A wire rope lies in a smooth fixed groove, and this lever bites it against the groove when a hoist pulls on the lever's arm. Measure from the pivot axis and the seat under the lever.

- Pivot: a fixed post of 26.75 mm diameter with a 5 mm root radius at the seat. A retaining washer sits 19.3 mm above the seat; leave about 0.3 mm of end play.
- Groove: its far wall is 45.5 mm from the pivot axis. Ropes run from 7 to 19 mm, and the gap must open beyond 20 mm.
- Draw pin: 16.85 mm in diameter, 53 mm from the pivot, with 17.8 mm between the handle's face, just below the seat, and the pin's head. With a 19 mm rope gripped, the arm points 26 degrees from straight away from the groove, toward the hoist.
- The pin pulls with about 36 kN; the rope presses back with up to 107 kN.
- The bite must hold on drawn steel wire. Marks are allowed.
- The works can harden a part only once.
- Outdoors, oiled; 6,000 a year.

The rim has to rise 12 mm between the largest and the smallest rope. I make it a 51 mm arc centred 33 mm off the pivot, which does this in 26 degrees of turn and opens the gap to about 24.5 mm. Teeth cover the part of the rim that meets the ropes: V cuts at 2.5 mm pitch with 0.3 mm lands, crossed by shallower cuts that part them into seven rows.

The lever is drop forged in 18CrNiMo7-6. Faces and bores are machined to fit, and the teeth are cut, because forged teeth would not be sharp. Drawn wire calls for hard teeth, while hub and arm need strength. Rope wire of 1,770 to 1,960 N/mm² is itself about 52 to 55 HRC. A lever of 42CrMo4, hardened throughout to 50 HRC, would give up some toughness and still be 2 to 5 points softer than the wire, which would blunt its teeth until the rope slips. With only one hardening allowed, I mask hub and arm, carburise the toothed face alone 0.8 mm deep, then quench the lever once and temper it low. That gives about 60 HRC at the teeth, 5 to 8 points above the wire, and a tough 38 HRC in hub and arm. Teeth this small harden almost right through, so I crack test each lever.

The hub is 19 mm thick. A 5 mm chamfer clears the post's root and leaves 14 mm of bearing. The arm's boss is 17.5 mm thick, bored 17 mm for the pin. Between hub and boss the web thins to 15 mm.

The part in CadQuery (millimetres):

```python
"""Cam lever. Origin on the pivot axis, 9.5 mm above the seat; the arm points along -y."""

import math
import cadquery as cq

DRAFT, STOCK = 7, 1
EDGE_R, ROOT_R = 3, 3
SEAM_W, SEAM_PROUD = 0.8, 0.3  # what trimming leaves of the flash
ARM_BORE = 17
HUB_BORE = 27
TRUNNION_ROOT_R = 5
CAM_T, HUB_R, WEB_FRONT, WEB_EDGE_R, RIM_EDGE_R = 19, 20.5, 6, 4.5, 2.5
WEB_BACK = 9
ARM_L, ARM_BOSS_R, ARM_FACE, ARM_BOSS_EDGE_R = 53, 16.5, 8, 6
ARM_LEFT = (-18.5, -7), (-12, -29), (-15.5, -50)
ARM_RIGHT, ARM_CROOK, ARM_CROOK_R = 15.5, -20.5, 16
WEB_END = 8  # square ends of the web's free edges, inside hub, rim and boss
RIM_R, RIM_W, RIM_STOCK, RIM_FROM, RIM_TO = 51, 9.5, 2.5, 105.5, 19
RIM_ROOT_R = 3.5
FACE_FROM, FACE_RUN_OUT, FACE_BEVEL = 80, 6, 1.2  # milled gripping face, carburised 0.8 mm deep once the teeth are cut
TEETH, TOOTH_PITCH, TOOTH_LAND, TEETH_MID = 17, 2.5, 0.3, 47  # knurl over the whole width
ROWS, ROW_DEEP, ROW_ANGLE = 7, 0.7, 94


def polar(radius, angle):
    return cq.Vector(radius * math.cos(math.radians(angle)), radius * math.sin(math.radians(angle)), 0)


RIM_CENTRE = -polar(RIM_R + RIM_STOCK - HUB_R, RIM_FROM)
TOOTH_ANGLES = [TEETH_MID + (i - (TEETH - 1) / 2) * math.degrees(TOOTH_PITCH / RIM_R) for i in range(TEETH)]
# parallel Vs, equal lands; seen from the rim's centre with x towards the middle tooth
TOOTH_ROOTS = [
    polar(RIM_R - (TOOTH_PITCH - TOOTH_LAND) / 2 * math.cos(2 * math.radians(a - TEETH_MID)), a - TEETH_MID)
    for a in TOOTH_ANGLES
]
ROW_HEIGHTS = [(i - ROWS / 2) * TOOTH_PITCH for i in range(1, ROWS)]


def drafted(outline, height, edge_r=0):
    """What one die forms: an outline on the parting, raised with draft, its top edge rounded."""
    top = outline(height * math.tan(math.radians(DRAFT))).val().moved(cq.Location((0, 0, height)))
    half = cq.Workplane(obj=cq.Solid.makeLoft([outline(0).val(), top], True))
    if edge_r:
        half = half.faces(">Z").edges().fillet(edge_r)
    return half


def join(part, feature):
    """Adds a feature and rounds the inside corners that it makes above the parting."""

    def is_root(edge):
        middle = edge.positionAt(0.5)
        point = cq.Vertex.makeVertex(*middle.toTuple())
        return middle.z > 0.01 and all(body.val().distance(point) < 1e-3 for body in (part, feature))

    return part.union(feature).edges().filter(is_root).fillet(ROOT_R)


def boss_outline(radius):
    return lambda inset: cq.Workplane("XY", origin=(0, -ARM_L, 0)).circle(radius - inset)


def rim_outline(inset):
    """Hub and rim, with a rounded corner between them."""
    hub_r, root_r = HUB_R - inset, RIM_ROOT_R + inset
    inner_r, outer_r = RIM_R - RIM_W + inset, RIM_R + RIM_STOCK - inset
    middle_r, tip_r = (inner_r + outer_r) / 2, (outer_r - inner_r) / 2

    # centre of the rounded corner, and its directions from hub and rim
    to_hub, to_rim, apart = HUB_R + RIM_ROOT_R, RIM_R - RIM_W - RIM_ROOT_R, RIM_CENTRE.Length
    hub_angle = RIM_FROM - 180 + math.degrees(math.acos((to_hub**2 + apart**2 - to_rim**2) / (2 * to_hub * apart)))
    corner = polar(to_hub, hub_angle)
    from_rim = corner - RIM_CENTRE
    rim_angle = math.degrees(math.atan2(from_rim.y, from_rim.x))

    start = polar(hub_r, RIM_FROM)
    return (
        cq.Workplane("XY")
        .moveTo(start.x, start.y)
        .threePointArc(polar(hub_r, (RIM_FROM + hub_angle + 360) / 2), polar(hub_r, hub_angle))
        .threePointArc(
            corner + polar(root_r, (hub_angle + 180 + rim_angle) / 2),
            RIM_CENTRE + polar(inner_r, rim_angle),
        )
        .threePointArc(
            RIM_CENTRE + polar(inner_r, (rim_angle + RIM_TO) / 2),
            RIM_CENTRE + polar(inner_r, RIM_TO),
        )
        .threePointArc(
            RIM_CENTRE + polar(middle_r, RIM_TO) + polar(tip_r, RIM_TO - 90),
            RIM_CENTRE + polar(outer_r, RIM_TO),
        )
        .threePointArc(RIM_CENTRE + polar(outer_r, (RIM_TO + RIM_FROM) / 2), start)
        .close()
    )


def web_outline(inset):
    """Only its left and right edges are free; the rest lies inside hub, rim and boss."""
    left = [cq.Vector(x, y, 0) for x, y in ARM_LEFT]
    left_centre = cq.Edge.makeThreePointArc(*left).arcCenter()
    inward = [(point - left_centre).normalized() for point in left]
    start, middle, end = [point + way * inset for point, way in zip(left, inward)]

    tip = RIM_CENTRE + polar(RIM_R - 4.5, RIM_TO - 6)
    slope = math.degrees(math.atan2(tip.y - ARM_CROOK, tip.x - ARM_RIGHT))
    run = ARM_CROOK_R * math.tan(math.radians(90 - slope) / 2)
    crook = cq.Vector(ARM_RIGHT + ARM_CROOK_R, ARM_CROOK - run, 0)
    crook_r = ARM_CROOK_R + inset
    return (
        cq.Workplane("XY")
        .moveTo(start.x, start.y)
        .threePointArc(middle, end)
        .polyline(
            [
                left[2] + inward[2] * WEB_END,
                (ARM_RIGHT - WEB_END, -ARM_L),
                (ARM_RIGHT - inset, -ARM_L),
                crook + polar(crook_r, 180),
            ],
            includeCurrent=True,
        )
        .threePointArc(crook + polar(crook_r, 135 + slope / 2), crook + polar(crook_r, 90 + slope))
        .polyline(
            [
                tip + polar(inset, 90 + slope),
                tip + polar(WEB_END, 90 + slope),
                *[RIM_CENTRE + polar(RIM_R, angle) for angle in (45, 70, 100)],
                left[0] + inward[0] * WEB_END,
            ],
            includeCurrent=True,
        )
        .close()
    )


def cam_half(web_face, web_edge_r, boss_face, boss_edge_r):
    web = drafted(web_outline, web_face)
    free_edges = cq.selectors.BoxSelector((-20, -48, web_face - 1), (50, -15, web_face + 1))
    web = web.faces(">Z").edges(free_edges).fillet(web_edge_r)
    half = join(web, drafted(rim_outline, CAM_T / 2 + STOCK, RIM_EDGE_R))
    half = join(half, drafted(boss_outline(ARM_BOSS_R), boss_face + STOCK, boss_edge_r))
    # one die's half of the parting line
    return half.union(drafted(boss_outline(ARM_BOSS_R + SEAM_PROUD), SEAM_W / 2))


def face_slot(z, half_width):
    """An arc-shaped slot along the gripping face."""
    middle = RIM_R + FACE_RUN_OUT
    inner, outer = middle - half_width, middle + half_width
    return (
        cq.Workplane("XY", origin=(RIM_CENTRE.x, RIM_CENTRE.y, z))
        .moveTo(outer, 0)
        .threePointArc(polar(outer, FACE_FROM / 2), polar(outer, FACE_FROM))
        .threePointArc(polar(middle, FACE_FROM) + polar(half_width, FACE_FROM + 90), polar(inner, FACE_FROM))
        .threePointArc(polar(inner, FACE_FROM / 2), (inner, 0))
        .threePointArc((middle, -half_width), (outer, 0))
        .close()
    )


# along each edge of the gripping face
bevel = cq.Workplane(
    obj=cq.Solid.makeLoft(
        [
            face_slot(-CAM_T / 2, FACE_RUN_OUT + FACE_BEVEL).val(),
            face_slot(-CAM_T / 2 + 2 * FACE_BEVEL, FACE_RUN_OUT - FACE_BEVEL).val(),
        ],
        True,
    )
)

# a 90 degree V across the rim
notch = (
    cq.Workplane("XY", origin=(0, 0, -CAM_T))
    .polyline([(0, 0), (3, -3), (3, 3)])
    .close()
    .extrude(2 * CAM_T)
    .val()
)
notches = (
    cq.Workplane(cq.Plane(RIM_CENTRE, polar(1, TEETH_MID), (0, 0, 1)))
    .pushPoints(TOOTH_ROOTS)
    .eachpoint(lambda loc: notch.moved(loc), True)
)

# Vs along the rim part the teeth into rows
flank = polar(1.5, ROW_ANGLE / 2)
rows = cq.Workplane("XZ")
for z in ROW_HEIGHTS:
    rows = rows.moveTo(RIM_R - ROW_DEEP, z).line(flank.x, -flank.y).line(0, 2 * flank.y).close()
rows = (
    rows.revolve(TOOTH_ANGLES[-1] - TOOTH_ANGLES[0], (0, 0, 0), (0, 1, 0))
    .rotate((0, 0, 0), (0, 0, 1), TOOTH_ANGLES[0])
    .translate(RIM_CENTRE)
)

# behind, the web is fuller and the arm's boss level with the hub
forging = cam_half(WEB_FRONT, WEB_EDGE_R, ARM_FACE, ARM_BOSS_EDGE_R).union(
    cam_half(WEB_BACK, EDGE_R, CAM_T / 2, WEB_EDGE_R).mirror("XY")
)

cam = forging.intersect(cq.Workplane("XY").box(200, 200, CAM_T))
cam = (
    cam.copyWorkplane(cq.Workplane(cq.Plane((0, 0, -CAM_T / 2), (1, 0, 0), (0, 0, -1))))
    .pushPoints([(0, 0)])
    .cskHole(HUB_BORE, HUB_BORE + 2 * TRUNNION_ROOT_R, 90)
)
cam = cam.cut(cq.Workplane("XY", origin=(0, -ARM_L, ARM_FACE)).circle(ARM_BOSS_R).extrude(2 * STOCK))
cam = cam.cut(cq.Workplane("XY", origin=(0, -ARM_L, -CAM_T)).circle(ARM_BORE / 2).extrude(2 * CAM_T))
cam = cam.cut(face_slot(-CAM_T, FACE_RUN_OUT).extrude(2 * CAM_T))  # gripping face
cam = cam.cut(bevel).cut(bevel.mirror("XY"))
cam = cam.cut(rows)
cam = cam.cut(notches)

result = cam
```
